This is the body of a drawer for three sample boxes in a row, each 127.76 mm across the drawer, 85.48 mm along it, up to 62 mm high and 0.3 kg. It slides on a sheet between guides 134.8 mm apart and 13.4 mm high; from the sliding face, the sheet above is at 66.4 mm, and the depth to the rear stop is 271.9 mm. Two 0.5 mm cross walls will divide it into bays 88 mm long and 129 mm wide. Side rails will lie against it near the top, on faces 132 mm apart. Its front takes a 100 N pull, it overhangs by two thirds of its length, and gloved users must be able to free a box from below. Air should pass through the sides at -86 °C; 3,000 a year.

Three bays, two cross walls and a doubled sheet at each end add up to 267.4 mm of length. I fold the whole body from one laser-cut blank of 0.6 mm stainless steel 304.

The sides are only 15 mm lips, so air passes above them. They lean out 7.5 degrees, which guides a box to its seat and brings the lips within 0.6 mm of the guides. Their ends turn in as tabs and are spot welded to the end walls. Ears on the walls, 12 mm long, give the rails a lap for welding.

When the drawer overhangs, its rear rises against the sheet above. The rear wall is therefore 65 mm high, 1.4 mm below that sheet, and ends in an outward hem, so a round fold bears there and not a cut edge. The front is plain, at 63.5 mm. Upright corners with a 2.5 mm inside radius lead the tray into its guides. A 60 x 85 mm window under each box admits a finger.

The part in CadQuery (millimetres):

```python
"""Tray. Floor, lips, front and rear wall of a drawer, folded from one blank and spot welded at its four corners."""

import math

import cadquery as cq

SHEET = 0.6  # the tray's own sheet
THIN = 0.5  # sheet of the cross walls and side rails
CORNER_R = 1  # corners of the windows
BAYS, BAY_L, BAY_W = 3, 88, 129  # each takes a box of ANSI/SLAS 1 (SBS) footprint, 127.76 x 85.48, 54.8 to 61.8 high
BAY_PITCH = BAY_L + THIN
TRAY_L = BAYS * BAY_PITCH - THIN + 4 * SHEET  # a tab and a wall at each end
TRAY_H = 63.5
REAR_H, REAR_HEM = 65, 4  # hemmed outward; the fold bears on the sheet above when the drawer overhangs
FLOOR_W, LIP = 130, 15
LIP_LEAN = 7.5  # the lips funnel the box to its seat and reach out to the guides
FRONT_W = BAY_W + 6 * THIN  # over the ears, on which the rails lie
EAR = 12  # weld flanges of end walls and lips
LEAD_R = 2.5  # inside the tray's upright corners, which lead it into the frame
TAB_R = 8  # lets a lip's tab swing in under the ear
RELIEF = 2.5 * SHEET  # a flange stops this far from the outside of its neighbour
CORNER_RELIEF = RELIEF + LEAD_R - SHEET
EAR_FOOT = LIP + RELIEF
WINDOW_L, WINDOW_W = 60, 85  # centred in each bay


def channel(plane, width, height, t, r=None, lean=0):
    """Section of a channel, about the middle of its underside."""
    r = r or t
    a = math.radians(lean)
    c, s = math.cos(a), math.sin(a)
    x = width / 2 - (r + t) * math.tan(math.radians(90 - lean) / 2)  # centre of the bend
    y = r + t
    top = (width / 2 + height * s, height * c)
    return (
        plane.moveTo(0, 0)
        .lineTo(x, 0)
        .tangentArcPoint((x + (r + t) * c, y - (r + t) * s), relative=False)
        .lineTo(*top)
        .lineTo(top[0] - t * c, top[1] + t * s)
        .lineTo(x + r * c, y - r * s)
        .tangentArcPoint((x, t), relative=False)
        .lineTo(0, t)
        .mirrorY()
    )


# the lips end in tabs, which turn in and lap the walls
lean = math.radians(LIP_LEAN)
lip = cq.Plane(origin=(0, -FLOOR_W / 2, 0), xDir=(1, 0, 0), normal=(0, -math.sin(lean), math.cos(lean)))
tabs = (
    channel(cq.Workplane(lip).workplane(offset=RELIEF), TRAY_L - 2 * SHEET, EAR, SHEET, LEAD_R)
    .extrude(LIP - RELIEF)
    .edges(">Z")
    .fillet(TAB_R)
)
tabs = tabs.mirror("XZ", union=True)

# floor and lips
floor = channel(cq.Workplane("YZ"), FLOOR_W, LIP, SHEET, lean=LIP_LEAN).extrude(
    TRAY_L / 2 - SHEET - CORNER_RELIEF, both=True
)

# end walls; the rear one runs on into its hem
walls = channel(cq.Workplane("XZ"), TRAY_L, TRAY_H, SHEET).extrude(FRONT_W / 2 - CORNER_RELIEF, both=True)
rear = TRAY_L / 2 - SHEET
fold = REAR_H - 2 * SHEET
hem = (
    cq.Workplane("XZ")
    .moveTo(rear, TRAY_H)
    .lineTo(rear, fold)
    .threePointArc((rear + 2 * SHEET, REAR_H), (rear + 4 * SHEET, fold))
    .lineTo(rear + 4 * SHEET, REAR_H - REAR_HEM)
    .lineTo(rear + 3 * SHEET, REAR_H - REAR_HEM)
    .lineTo(rear + 3 * SHEET, fold)
    .threePointArc((rear + 2 * SHEET, REAR_H - SHEET), (rear + SHEET, fold))
    .lineTo(rear + SHEET, TRAY_H)
    .close()
    .extrude(FRONT_W / 2 - CORNER_RELIEF, both=True)
)

# ears
end = cq.Plane(origin=(TRAY_L / 2, 0, EAR_FOOT), xDir=(0, 1, 0), normal=(0, 0, 1))
ears = channel(cq.Workplane(end), FRONT_W, EAR, SHEET, LEAD_R).extrude(TRAY_H - EAR_FOOT)
ears = ears.mirror("YZ", union=True)

# a finger raises the box through its window
windows = (
    cq.Workplane("XY")
    .rarray(BAY_PITCH, 1, BAYS, 1)
    .rect(WINDOW_L, WINDOW_W)
    .extrude(SHEET)
    .edges("|Z")
    .fillet(CORNER_R)
)

result = floor.union(tabs).union(walls).union(hem).union(ears).cut(windows)
```
